An air dryer leaves the factory with two open pipe ports. Until the installer connects the pipes, dirt and rain must stay out and the threads must not be knocked.
- Port: 1-1/4 NPT female (ASME B1.20.1), 20 mm deep, in aluminium. Its end is 58 mm in diameter, with a 1 mm chamfer round a flat face of 56 mm.
- The two ports are 155 mm apart, and nothing else stands in front of them.
- Fitted and removed by hand, without a tool, with about 1 N m.
- It must not scratch or jam in the aluminium thread.
- It never holds pressure.
- Transport and storage, outdoors for short times.
- Two for each dryer, 2400 a year.

HDPE is softer than the port's aluminium, so it can wedge in the thread without harming it. At 2400 a year a mould pays, and it forms the thread as well.

The plug screws in by a taper thread 11 mm long, five turns at 2.209 mm pitch. The 1:16 taper tightens it as the flange nears the port. A port to gauge is 41.92 mm across 1 mm inside its face. With the nominal 42.16 mm there, the thread would start to wedge 0.24 x 16 = 3.8 mm, or 1.7 turns, before the flange seats, and 1 N m would not close that gap. So the thread is 0.2 mm smaller in diameter over its whole length: with 41.96 mm it starts to wedge 0.04 x 16 = 0.64 mm before the flange seats, within the last half turn. The standard lets a port be one turn tighter or looser. In the tightest the plug wedges 0.64 + 2.21 = 2.85 mm before the flange seats, and the wedged thread keeps dirt and rain out; in the loosest the flange seats first, and does so itself. The flange is 58 mm wide and covers the port's whole face against knocks.

A rib across the flange serves as the handle, 46 mm long and 15 mm high, with its top corners rounded to 13 mm for the fingers. At 1 N m each end takes about 1 / 0.046 = 22 N.

The threaded part is a hollow skirt, not a solid stub, which would cool slowly and sink. Flange and rib are 2.5 and 2.4 mm thick, and the skirt has about 2 mm under its thread. Its bore has 1.5° of draft, the rib 1° on each side.

CAD program (FreeCAD, mm):

```python
"""Shipping plug. A skirt with a taper thread, which in a port to gauge wedges in the last half turn before the flange seats, and a rounded rib to turn it by."""

import math
import FreeCAD as App
import Part
from FreeCAD import Vector

PLUG_THREAD_D = 41.96  # 1 mm under the flange, where a port to gauge has 41.92
NPT_LEAD = 1
NPT_TAPER = 1 / 16  # on the diameter
MOULD_FILLET = 0.5
ROOT_FILLET = 0.4
PLUG_D, PLUG_FLANGE = 58, 2.5
PLUG_THREAD, PLUG_BORE, PLUG_DRAFT = 11, 34.5, 1.5
RIB_LENGTH, RIB_HEIGHT, RIB_R, RIB_ROOT, RIB_SLOPE = 46, 15, 13, 2.4, 85
MOULD_DRAFT = 1


def rims(part, *places):
    """The circular edges about z at these (diameter, z)."""
    return [edge for edge in part.Edges if isinstance(edge.Curve, Part.Circle)
            and any(abs(2 * edge.Curve.Radius - d) + (edge.Curve.Center - Vector(0, 0, z)).Length < 0.001
                    for d, z in places)]


def outline(*points):
    return Part.Face(Part.makePolygon([*points, points[0]]))


tip = PLUG_THREAD_D - (PLUG_THREAD - NPT_LEAD) * NPT_TAPER
floor = PLUG_BORE - 2 * PLUG_THREAD * math.tan(math.radians(PLUG_DRAFT))

# Rib, rounded at its top corners
rib_top = PLUG_FLANGE + RIB_HEIGHT
foot = RIB_LENGTH / 2
shoulder = foot - RIB_HEIGHT / math.tan(math.radians(RIB_SLOPE))
rib = outline(
    Vector(-foot, -RIB_ROOT, PLUG_FLANGE),
    Vector(foot, -RIB_ROOT, PLUG_FLANGE),
    Vector(shoulder, -RIB_ROOT, rib_top),
    Vector(-shoulder, -RIB_ROOT, rib_top),
).extrude(Vector(0, 2 * RIB_ROOT, 0))
corners = [e for e in rib.Edges
           if abs(e.CenterOfMass.y) < 0.001 and abs(e.CenterOfMass.z - rib_top) < 0.001]
rib = rib.makeFillet(RIB_R, corners)

# Draft on the sides of the rib
root = RIB_ROOT / 2
crest = root - 2 * RIB_HEIGHT * math.tan(math.radians(MOULD_DRAFT))
draft = outline(
    Vector(-RIB_LENGTH, -root, PLUG_FLANGE),
    Vector(-RIB_LENGTH, root, PLUG_FLANGE),
    Vector(-RIB_LENGTH, crest, PLUG_FLANGE + 2 * RIB_HEIGHT),
    Vector(-RIB_LENGTH, -crest, PLUG_FLANGE + 2 * RIB_HEIGHT),
).extrude(Vector(2 * RIB_LENGTH, 0, 0))
rib = rib.common(draft)
sides = [e for e in rib.Edges
         if abs(e.CenterOfMass.y) > 0.1 and e.CenterOfMass.z > PLUG_FLANGE + 0.1]
rib = rib.makeFillet(MOULD_FILLET, sides)

# Flange, rounded at its rim and around the foot of the rib
plug = rib.fuse(Part.makeCylinder(PLUG_D / 2, PLUG_FLANGE)).removeSplitter()
flange_top = [f for f in plug.Faces if abs(f.CenterOfMass.z - PLUG_FLANGE) < 0.001][0]
plug = plug.makeFillet(MOULD_FILLET, flange_top.Edges)

# Skirt
lead = Part.makeCylinder(PLUG_THREAD_D / 2, NPT_LEAD, Vector(0, 0, -NPT_LEAD))
thread = Part.makeCone(tip / 2, PLUG_THREAD_D / 2, PLUG_THREAD - NPT_LEAD, Vector(0, 0, -PLUG_THREAD))
plug = plug.fuse([lead, thread]).removeSplitter()
plug = plug.cut(Part.makeCone(PLUG_BORE / 2, floor / 2, PLUG_THREAD, Vector(0, 0, -PLUG_THREAD)))
plug = plug.makeFillet(ROOT_FILLET, rims(plug, (PLUG_THREAD_D, 0), (floor, 0)))
plug = plug.makeChamfer(NPT_LEAD, rims(plug, (tip, -PLUG_THREAD)))

result = plug
Part.show(result)
```
